Lid and load platform of an outdoor robot, 60 a year. Datum: centre of its underside, z up, front at -x.

- It rests on twelve 2 mm spacers with M5 threads: x = 0, ±201.5, ±403 at y = ±196, and (±403, 0).
- The welded body below is 835 x 421 mm outside and varies by a millimetre or so.
- It carries 80 kg, spread out. A foam gasket, squeezed from 3 to 2 mm, lies between it and the body's rim, and cross members at x = ±121 support it through the same foam.
- Tyres begin at y = ±239.
- A rear louvre's top is at z = -16.75.
- On the front wall, a socket stands 20 mm out, from y = 37 to 55, up to z = -10.5. Air leaves from y = -56 to 30, up to z = -8.5.
- A 120 mm wide rain hood is welded to the front edge.
- A 50 x 14 mm antenna lies below (354, -152.5). A film will cover any opening.
- It must not seat back to front.

Rain and 80 kg call for a stiff tray turned upside down. I take 2.5 mm 5052, which bends well and accepts the welded hood. It is laser-cut, and its four lips are bent down.

At 844 x 430 mm outside it has 2 mm of play a side round the body, and 7 mm holes let the M5 screws follow the weldment. The lips are 18 mm deep over all. They cover the joint and end 1.25 mm above the louvre.

A notch in the front lip, 114 mm wide and 6 mm high, clears the socket by 1 mm and leaves only the top 1 mm of the air outlets covered. The rear lip has no notch, so a deck turned round lands on the socket and doesn't seat.

A slot of 150 x 24 mm opens the metal over the antenna. The lips meet at the corners below a bend relief.

The part in CadQuery (millimetres):

```python
"""Deck. The lid and payload face. The lips meet at the corners, below a bend relief.

The origin is the centre of the top face, 2.5 mm above the brief's datum.
"""

import cadquery as cq

SHEET, BEND_R = 2.5, 2.5
CORNER_R = BEND_R + SHEET
DECK_L = 844
DECK_W = 430
DECK_LIP = 18
SEAM = 0.5
SCREW_X, SCREW_Y = 403, 196
SIDE_SCREWS = [(k * SCREW_X / 2, side * SCREW_Y) for k in range(-2, 3) for side in (-1, 1)]
DECK_SCREWS = SIDE_SCREWS + [(-SCREW_X, 0), (SCREW_X, 0)]
DECK_HOLE = 7
HOOD_W = 120
HOOD_T = 1.5
NOTCH_W, NOTCH_H = HOOD_W - 4 * HOOD_T, 6  # in the deck's lip, under the hood
WINDOW_AT = (306, -152.5)
ANTENNA_SLOT = (150, 24)


def folded(plane, width):
    """The section of a bent sheet, with a lip down each side."""
    side = width / 2
    flat = side - CORNER_R
    inner = side - SHEET
    return (
        cq.Workplane(plane)
        .moveTo(-side, -DECK_LIP)
        .lineTo(-side, -CORNER_R)
        .tangentArcPoint((-flat, 0), relative=False)
        .lineTo(flat, 0)
        .tangentArcPoint((side, -CORNER_R), relative=False)
        .lineTo(side, -DECK_LIP)
        .lineTo(inner, -DECK_LIP)
        .lineTo(inner, -CORNER_R)
        .tangentArcPoint((flat, -SHEET), relative=False)
        .lineTo(-flat, -SHEET)
        .tangentArcPoint((-inner, -CORNER_R), relative=False)
        .lineTo(-inner, -DECK_LIP)
        .close()
    )


SIDE_LIP_L = DECK_L - 2 * (SHEET + SEAM)

end_lips = (
    cq.Workplane("XY")
    .workplane(offset=-CORNER_R)
    .rarray(DECK_L - SHEET, 1, 2, 1)
    .rect(SHEET, DECK_W)
    .extrude(CORNER_R - DECK_LIP)
)
side_lips = (
    cq.Workplane("XY")
    .workplane(offset=-CORNER_R)
    .rarray(1, DECK_W - SHEET, 1, 2)
    .rect(SIDE_LIP_L, SHEET)
    .extrude(CORNER_R - DECK_LIP)
)
notch = (
    cq.Workplane("XY")
    .box(2 * CORNER_R, NOTCH_W, NOTCH_H, centered=(True, True, False))
    .translate((-DECK_L / 2, 0, -DECK_LIP))
)

deck = (
    folded("XZ", DECK_L)
    .extrude(DECK_W / 2 - CORNER_R, both=True)
    .union(folded("YZ", DECK_W).extrude(DECK_L / 2 - CORNER_R, both=True))
    .union(end_lips)
    .union(side_lips)
    .cut(notch)
)

screw_holes = cq.Workplane("XY").pushPoints(DECK_SCREWS).circle(DECK_HOLE / 2).extrude(-SHEET)
window = cq.Workplane("XY").pushPoints([WINDOW_AT]).slot2D(*ANTENNA_SLOT).extrude(-SHEET)

result = deck.cut(screw_holes).cut(window)
```
